- Hollow motor shaft of a robot joint: 3.8 Nm peak, 3,500 rpm.
- Datum: front face of the rear bearing, z = 0; z points to the gear.
- Through it: a guide tube for cables, 22.2 mm outside, which must not touch.
- Bearings, 30 mm bore, 7 mm wide: z = −7 to 0 and 32 to 39.
- Magnet ring, 33 mm bore: z = 5 to 27, bonded.
- Wave generator, 28 mm bore: z = 71 to 84.5, pressed on from the front and secured.
- Lip seals: 30 mm at z = 40.5 to 44.5, 28 mm at z = 86.5 to 90.5. The front bearing must pass over the first track, and the generator over the second.
- Brake hub, z = −18 to −7, and encoder ring, z = −23 to −18: 28 mm bores with a flat 13.2 mm from the axis; the hub's front 2.5 mm, next to the bearing, is bored out to a plain 30.4 mm. They may not turn or shift.
- A nut 3 mm thick may follow behind them.
- 300 a year.

The cable tube sets the size. A 24 mm bore clears it by 0.9 mm all round and leaves a thin wall, 2 mm at the wave generator's seat. The shear there is 3,800 / (2π x 13² x 2) = 1.8 MPa, so torque is no concern. Wear and fits are, hence tempered 42CrMo4, with the seal tracks induction hardened.

I turn it from bar, then grind the seats and tracks in one chucking so they run true together. Each track is about 0.2 mm smaller than the press seat behind it, so the bearing and generator slide over the tracks without scratching them. Cones lead onto the ground seats.

A shoulder stops the rear bearing and a collar stops the magnets. The tail has a milled flat to drive the hub and ring, and a fine thread. One nut there clamps ring, hub and bearing against the shoulder, which leaves the encoder no play. A circlip groove holds the generator.

The part in build123d (millimetres):

```python
"""Rotor shaft 32. Its seals' tracks are induction hardened to 52 HRC. Its tail has a fine thread for the ring nut.

z = 0 here is the brief's z = 28; both point to the gear."""

import math
from build123d import *

class Sizes:
    """A named group of sizes."""

    def __init__(self, **sizes):
        self.__dict__.update(sizes)


LEAD_IN = 0.5
PILOT_PLAY = 0.04  # on the diameter, taken off the spigot; bonded seats have the same
NOSE_PRESS = 0.035
BEARING_PRESS = 0.01
BRIM = 4
BEARING_WIDTH = 7
REAR_WALL = 9
BRAKE_LENGTH = 12
ENCODER_LENGTH = 6
TAIL_COVER = 5
TRACK_RELIEF = 0.2  # on the diameter: a fast seal's track lies so far under the press seat behind it, which the same seal allows
SHAFT_CONE = Sizes(length=2, short=0.5, shoulder=0.55, nose=0.8)  # lead-ins, long and short; the generator's shoulder; the drop at the end
SEAL_CONE, CAST_ROOM = 15, 2.5  # for the joint's output seal, which does not run on this shaft
RING_NUT = Sizes(pitch=0.75, thickness=3, wall=4, pin=2, run_out=1)
TONGUE = 5
BOARD = Sizes(d=64, hole=26, thickness=1.6, posts=28, plugs=23, gauges=20, plug_height=7.3, lead_height=6, notch=26)
EIGHT = (0, 60, 90, 120, 180, 240, 300, 330)


class Drive(Sizes):
    """One size of cartridge, with the levels of its stack worked out."""

    def __init__(self, **sizes):
        super().__init__(**sizes)
        self.brim_z = 2 * self.flange
        self.bearing_z = self.brim_z + BRIM
        self.spline_z = self.bearing_z + self.bearing_width + 1
        self.sensor_z = self.spline_z + self.spline_width
        self.link_z = self.sensor_z + self.hub_height
        self.gauge_z = (self.sensor_z + self.link_z) / 2
        self.web_z = self.link_z + self.web
        self.seal_z = self.bearing_z + 1
        self.cone_z = self.spline_z - 1 - self.cone / math.tan(math.radians(SEAL_CONE))  # where the output seal's track ends, not on this shaft
        self.room = self.track / 2 + CAST_ROOM
        self.stator_z = self.flange - 5 - self.stator_length
        self.floor_z = self.stator_z - 2
        self.rear_z = self.floor_z - REAR_WALL
        self.hub_z = self.floor_z - BEARING_WIDTH  # the rear bearing's inner ring, which the brake's hub bears on
        self.brake_z = self.rear_z - BRAKE_LENGTH
        self.encoder_z = self.brake_z - ENCODER_LENGTH
        self.ring_z = self.encoder_z + 1 + RING_NUT.thickness
        self.board_z = self.encoder_z - TAIL_COVER
        self.tail_z = self.board_z - BOARD.thickness - TONGUE - 0.4
        self.front_bearing_z = self.flange - 3
        self.shaft_seal_z = self.front_bearing_z + BEARING_WIDTH + 1.5
        self.clip_z = self.sensor_z - 1.5
        self.boss = max(self.hub + 6, 65)


STOUT = dict(family=32, shaft=30, nose=28, stub=28, bore=24, tube=22.5, tube_bore=20, pilot=32, ball="6806", ball_d=42, ball_split=35,
             ball_grams=26, shaft_seal=40, nose_seal=35, clip=(26.6, 1.6), clip_back=3.2, clip_grams=2.7, socket_r=38, lead_hole=6,
             tail=88, standoff=12)
LARGE = Drive(**STOUT, size=32, gear="32", ratio=160, d=142, circle=132, screws=12, screw=5, long=50, short=40, flange=7, wall=12,
              can=104, stator=95, stator_bore=58, stator_length=28, track=148, cone=3.5, seal=162, seal_width=7,
              bearing_bore=88, bearing_split=116, bearing_width=23, flexspline=82, brim_bore=122, spline=110, spline_width=16,
              spline_circle=102, rim=6, rim_screw=30, hub=90, skin=2.5, groove=3.5, root=1.5, hub_height=20,
              hub_circle=66, hub_screw=8, hub_length=35, hub_thread=14.5, hub_angles=EIGHT, earth=(41, 210),
              dowel=6, dowel_length=16, web=21, brake=80, disc=50, cable=5,
              watts=750, motor_torque=2.4, brake_torque=2.4, rated=281, peak=484,
              grams=Sizes(stator=820, magnets=260, flexspline=250, spline=520, generator=330, outer=1090, inner=790, brake=340, disc=20,
                          seal=55))


def broken(points, size=LEAD_IN):
    """A turned outline (radius, z), anticlockwise, with a lead-in on each square outside corner."""
    out = []
    for before, here, after in zip(points[-1:] + points[:-1], points, points[1:] + points[:1]):
        a, b = Vector(here) - Vector(before), Vector(after) - Vector(here)
        if a.normalized().cross(b.normalized()).Z > 0.95 and min(a.length, b.length) > 0.9 and here[0] > 0:
            c = min(size, min(a.length, b.length) / 3)
            out += [tuple(Vector(here) - a.normalized() * c)[:2], tuple(Vector(here) + b.normalized() * c)[:2]]
        else:
            out.append(here)
    return out


def half_section(points, plane=Plane.XY):
    """The sketch of an outline (radius, z) beside the plane's axis."""
    with BuildSketch(Plane(plane.origin, plane.x_dir, -plane.y_dir)) as sketch:
        with BuildLine():
            Polyline(*points, close=True)
        make_face()
    return sketch.sketch


def turn(points, plane=Plane.XY, mode=Mode.ADD):
    revolve(half_section(points, plane), Axis(plane.origin, plane.z_dir), mode=mode)


def band(inner, outer, z0, z1):
    """The outline of a plain ring, by its diameters."""
    return [(inner / 2, z0), (outer / 2, z0), (outer / 2, z1), (inner / 2, z1)]


def block(plane, x, y, z, mode=Mode.ADD):
    """A box between the limits x, y and z of a plane."""
    with Locations(plane.location * Pos(sum(x) / 2, sum(y) / 2, sum(z) / 2)):
        Box(abs(x[1] - x[0]), abs(y[1] - y[0]), abs(z[1] - z[0]), mode=mode)


def shaft_flat(s):
    """The flat that drives the brake's hub and the encoder's ring: its distance from the axis."""
    return s.stub / 2 - 0.8


def shaft_profiles(s):
    """What is ground ahead of the rotor: the front bearing's seat with its seal's track, and the wave generator's with its seal's.

    Bearing and generator pass over the tracks without touching them, and each seat and each track has a cone before it."""
    c, seat, nose = SHAFT_CONE, (s.shaft + BEARING_PRESS) / 2, (s.nose + NOSE_PRESS) / 2
    track, nose_track = (s.shaft - TRACK_RELIEF) / 2, (s.nose - TRACK_RELIEF) / 2
    behind, shoulder, end = s.front_bearing_z + BEARING_WIDTH, s.spline_z + 1, s.sensor_z + 5
    return ([(seat, s.front_bearing_z), (seat, behind), (track, behind + c.short), (track, shoulder - c.length),
             (s.nose / 2 + c.shoulder, shoulder)],
            [(nose, shoulder), (nose, s.clip_z - c.short), (nose_track, s.clip_z), (nose_track, end - c.length), (nose_track - c.nose, end)])


def shaft_outline(s, stock=0):
    ground, rear = [(r + stock, z) for profile in shaft_profiles(s) for r, z in profile], s.encoder_z + 0.8
    stub, collar, (seat, _), (_, end) = (s.stub - PILOT_PLAY) / 2, (s.shaft + 3 - PILOT_PLAY) / 2, ground[0], ground[-1]
    return broken([(s.bore / 2, rear), (stub - LEAD_IN, rear), (stub, rear + LEAD_IN), (stub, s.hub_z - SHAFT_CONE.length), (seat, s.hub_z),
                   (seat, s.floor_z), (collar, s.floor_z), (collar, s.floor_z + 2), (collar + 2, s.floor_z + 2),
                   (collar + 2, s.stator_z + 3), (collar, s.stator_z + 3), (collar, s.front_bearing_z), *ground,
                   (s.bore / 2 + 0.2, end), (s.bore / 2, end - 0.2)], 0.3)


def flat_end(s):
    """The flat, and the plain bore of the brake's hub, end so far short of the rear bearing that they clear its lead-in."""
    return s.hub_z - SHAFT_CONE.length - 0.5


s = LARGE

groove, width = s.clip
with BuildPart() as part:
    turn(shaft_outline(s))
    turn(band(groove, s.shaft, s.clip_z, s.clip_z + width), mode=Mode.SUBTRACT)  # DIN 471
    block(Plane.XY, (shaft_flat(s), s.shaft), (-s.shaft, s.shaft), (s.encoder_z, flat_end(s) + 0.3), Mode.SUBTRACT)

result = part.part
```
